A robot's position memory runs on a lithium cell at the back of its base. The cell should come out together with the lid over its window, so this lid is also the cell's carrier.

Measure from the window's centre, seen from inside the base, x to the robot's left and y up. The window is 78 wide and 36 high, in a 5 mm steel plate with M4 threads at (±32, ±24). The cell, Ø18.5 × 50.5, snaps into a clip 36 × 22 with two M4 inserts, 5 deep, at (−1, 0) and (21, 0). Together they weigh 40 g.

A connector's housing begins 32 below the centre, and screw heads begin 31 above it. The robot moves briskly, but its base stands still. Indoors, dusty. 300 a year.

The lid carries only 40 g on a base that doesn't move, so stiffness is no issue and 2 mm DC01 sheet, cut by laser, is enough.

It measures 88 × 58 mm. That covers the window by 5 mm at the ends and 11 mm above and below, where the screws are, and leaves at least 2 mm to the connector and the screw heads.

All six holes are 4.5 mm. Four match the plate's threads. The other two, at (−1, 0) and (21, 0), hold the cell's clip from outside. An M4×6 screw reaches 4 mm into the clip's inserts without touching their floor, and the same screw fits the plate. The cell then lies between x −15 and 35, inside the window, so lid and cell come straight out together. The lid is tumbled and powder coated.

CAD program (CadQuery, mm):

```python
"""Battery lid. x and y start at the middle of the base, at floor level, so the window's centre is at (38, 136). z = 0 is the lid's outer face."""

import cadquery as cq

CLEAR = {3: 3.4, 4: 4.5, 5: 5.5, 6: 6.6, 8: 9, 10: 11}


def grid(firsts, seconds):
    return [(a, b) for a in firsts for b in seconds]


def moved(points, by):
    return [(a + by[0], b + by[1]) for a, b in points]


LID_T = 2
LID_AT, BATTERY_AT = (38, 136), (48, 136)
LID_SCREWS = moved(grid((-32, 32), (-24, 24)), LID_AT)
CLIP_INSERTS = [(-11, 0), (11, 0)]
BATTERY_SCREWS = moved(CLIP_INSERTS, BATTERY_AT)


def make_battery_lid():
    return (
        cq.Workplane("XY")
        .center(*LID_AT)
        .rect(88, 58)
        .extrude(LID_T)
        .edges("|Z")
        .fillet(5)
        .faces(">Z")
        .workplane(origin=(0, 0, 0))
        .pushPoints(LID_SCREWS + BATTERY_SCREWS)
        .hole(CLEAR[4])
    )


result = make_battery_lid()
```
